Near the tip of each fork, an empty pallet truck needs a small roller that takes over if the tip meets a raised floor edge. On level floor it must not touch.

With the forks lowered, its steel axle is 30 above the floor and the fork's underside there is 12 above the floor. The axle is 11.96 mm in diameter, fixed, with circlips 61.2 apart that keep the roller in place. The fork's top sheet is 55 above the axle.

The most it carries is about 400 N, for moments, at walking pace or slower. It gets dust and some damp but no grease. Two per truck, 600 a year.

The radius must lie between 18, where the roller would no longer stand out below the fork, and 30, where it would drag on the floor. At 23 it stands 5 proud of the fork and keeps 7 off the floor, so it meets a low edge before the steel does.

Contact is brief and light, so it needs no bearing. PA6 runs dry on the steel axle, and 400 N over 12 × 60 is only 0.6 MPa. It is turned from bar, as a mould would not pay for so plain a shape.

It is 60 long, which leaves 0.6 to each circlip and spreads the load on the floor. The bore is 12.2, so there is 0.24 of play: nylon swells when damp, and a close fit could seize. Chamfers of 1 at the ends keep the rims from chipping on floor edges.

CAD program (CadQuery, mm):

```python
"""Entry roller, about its middle; z runs along the axle, which lies level across the fork."""

import cadquery as cq

ENTRY_D = 46
ENTRY_W = 60
ENTRY_AXLE = 12

d = ENTRY_D
bore = ENTRY_AXLE + 0.2
length = ENTRY_W
lead = 1

sleeve = (
    cq.Workplane("XY")
    .circle(d / 2)
    .circle(bore / 2)
    .extrude(length / 2, both=True)
    .faces("|Z")
    .edges()
    .chamfer(lead)
)

result = sleeve
```
